- Covers the electronics bay of a carrier robot, under its load tray. Comes off for service.
- Datum: centre of the bay, x across, y along, z = 0 on the frame's top face.
- The frame's opening is 500 × 825 mm, bordered by 40 mm square tube. M6 threads sit in it at (±200, ±422.5).
- Bumper tops begin at y = ±430.5. Welded posts stand on the side tubes with their inner faces at x = ±265; their weld beads need about 5 mm.
- The tray's structure begins 41 mm above the frame.
- Cable bundles pass at (-226, -380.5), (4, -380.5) and (0, 377.5), in grommets for 44 mm holes.
- Carries no load but itself. Dust, damp and drips.
- Yearly need: two.

The neighbours leave a narrow band for the edge. At 516 × 859 mm the sheet rests 8 mm on each side tube and 17 mm on each cross tube. It stays 7 mm off the posts, clear of their welds, and 1 mm off each bumper top.

It lies on the frame all round and carries nothing, so a flat 2 mm S235 sheet does without folds. It is cut by laser in one pass, with 5 mm corners, and powder-coated.

Four 6.6 mm holes take the M6 screws. The outer grommet's hole ends at x = -248, just inside the tube's face at -250, so the grommet's lower lip just clears the tube. There is no gasket; drips are kept off mainly by the tray above.

CAD program (CadQuery, mm):

```python
"""Top cover."""

import cadquery as cq

SIDES = (-1, 1)  # left, right
CLEAR = {3: 3.4, 4: 4.5, 5: 5.5, 6: 6.6, 8: 9, 10: 11, 14: 15.5}  # ISO 273, medium
SKIN = 2
TUBE = 40
FRAME_REAR = -60
FRAME_FRONT = 845
MID_Y = (FRAME_REAR + FRAME_FRONT) / 2  # centre of the bay; like FRAME_REAR, FRAME_FRONT and COVER_HOLES, counted from the robot's rear axle
END_YS = (FRAME_REAR + TUBE / 2, FRAME_FRONT - TUBE / 2)
CROSS_HOLE = (200, 10)  # M6 threads in the cross tubes: from the middle, and inward from the tube's centre line
COVER = (516, 859)  # over the electronics, clear of the welds round the tray posts
COVER_SCREWS = [(s * CROSS_HOLE[0], t * (MID_Y - END_YS[0] - CROSS_HOLE[1])) for s in SIDES for t in SIDES]
COVER_HOLES = ((-226, 12), (4, 12), (0, 770))
GROMMET_D = 44

result = (
    cq.Workplane("XY")
    .box(*COVER, SKIN, centered=(True, True, False))
    .edges("|Z")
    .fillet(5)
    .faces(">Z")
    .workplane(origin=(0, 0, SKIN))
    .pushPoints(COVER_SCREWS)
    .hole(CLEAR[6])
    .faces(">Z")
    .workplane(origin=(0, 0, SKIN))
    .pushPoints([(x, y - MID_Y) for x, y in COVER_HOLES])
    .hole(GROMMET_D)
)
```
